- Front, top and rear of the cover over a compressor and condenser.
- Datum, mm: centre x, unit's front y, bench z.
- Side plates end flush at x ±240.
- Rear wall meets the base at y 580, z 116.
- Control front below: same plane, leaning back 10° through y 338.3 at z 203.
- A 3 mm sponge strip, y 344 to 352, lies on a support at z 201 and must be squeezed to 2 mm. Behind it a 10 mm upstand starts at y 374.
- The hood is set down 15 mm too far back, then pushed forward.
- Condenser seal passes through the rear wall: x 21 to 188, z 121 to 273. Warm air leaves at x -198 to -66, z 128 to 266.
- Rear panel, M4: x ±212 at z 135; x 0 and ±212 at z 288.
- Tubes inside reach z 313; a shelf hangs at z 400.
- Wiped with ethanol; 300 a year.

At 300 a year a mould for a cover this size doesn't pay, so I bend it from one 1.5 mm sheet of DC01, weld it to its side plates and powder coat it. The top's two edges have 30 mm radii, which are rolled and easy to wipe.

The top lies at z 332. Its underside is then 17 mm above the highest tube, and the shelf is still 68 mm away.

Under the leaning front a lip turns 18 mm inward at z 203, which squeezes the sponge to 2 mm. The lip covers the whole strip. When the hood is set down 15 mm back, the lip ends at y 371.3 and clears the upstand by 2.7 mm.

The rear wall has an opening 400 mm wide up to z 277, open at the bottom. The condenser's seal passes through it with 4 mm to spare above, and the warm air leaves through the same opening. Five 5.4 mm holes round it take M4 clinch nuts for the rear panel.

The part in CadQuery (millimetres):

```python
"""Hood."""

from math import radians, tan
import cadquery as cq

W, D, H = 480, 580, 332
T, CORNER_R = 1.5, 30
SEAM_Z = 116
HOOD_Z = 203
FACE_Y, LEAN = 323, 10  # y where the plane of the hood's and the control front crosses SEAM_Z, and the degrees it leans back
LIP = 18
NOTCH_W = 400
NOTCH_Z = 277
CLINCH = {3: (4.2, 6.3, 1.5), 4: (5.4, 7.9, 2), 5: (6.4, 8.7, 2)}  # shank, body, height


def face_y(z):
    return FACE_Y + (z - SEAM_Z) * tan(radians(LEAN))


PANEL_SCREWS = [(s * 212, z) for z, row in ((108, (-1, 0, 1)), (135, (-1, 1)), (288, (-1, 0, 1))) for s in row]
HOOD = [(D, SEAM_Z), (D, H, CORNER_R), (face_y(H), H, CORNER_R), (face_y(HOOD_Z), HOOD_Z, 2 * T), (face_y(HOOD_Z) + LIP, HOOD_Z)]


def outline(corners):
    """A face through corners (u, v) or (u, v, radius)."""
    points = [c[:2] for c in corners]
    sketch = cq.Sketch().polygon(points + points[:1])
    for u, v, radius in (c for c in corners if c[2:]):
        sketch = sketch.vertices(cq.selectors.NearestToPointSelector((u, v, 0))).fillet(radius).reset()
    return sketch


def inset(corners, t=T):
    """The corners of a section's inner face."""
    ways = [(cq.Vector(b[:2]) - cq.Vector(a[:2])).normalized() for a, b in zip(corners, corners[1:])]
    inner = []
    for corner, a, b in zip(corners, ways[:1] + ways, ways + ways[-1:]):
        p = cq.Vector(corner[:2]) + cq.Vector(0, 0, 1).cross(a + b) * (t / (1 + a.dot(b)))
        inner.append((p.x, p.y, *[r - t if a.cross(b).z > 0 else r + t for r in corner[2:]]))
    return inner


def section(corners, t=T):
    return outline(corners + inset(corners, t)[::-1])


notch = (
    cq.Workplane("XZ", origin=(0, D, SEAM_Z))
    .rect(NOTCH_W, 2 * (NOTCH_Z - SEAM_Z))
    .extrude(T)
    .edges("|Y")
    .fillet(5)
)
screw_holes = (
    cq.Workplane("XZ", origin=(0, D + T, 0))
    .pushPoints(PANEL_SCREWS[3:])
    .circle(CLINCH[4][0] / 2)
    .extrude(6, both=True)
)

result = (
    cq.Workplane("YZ")
    .placeSketch(section(HOOD))
    .extrude(W / 2, both=True)
    .cut(notch)
    .cut(screw_holes)
)
```
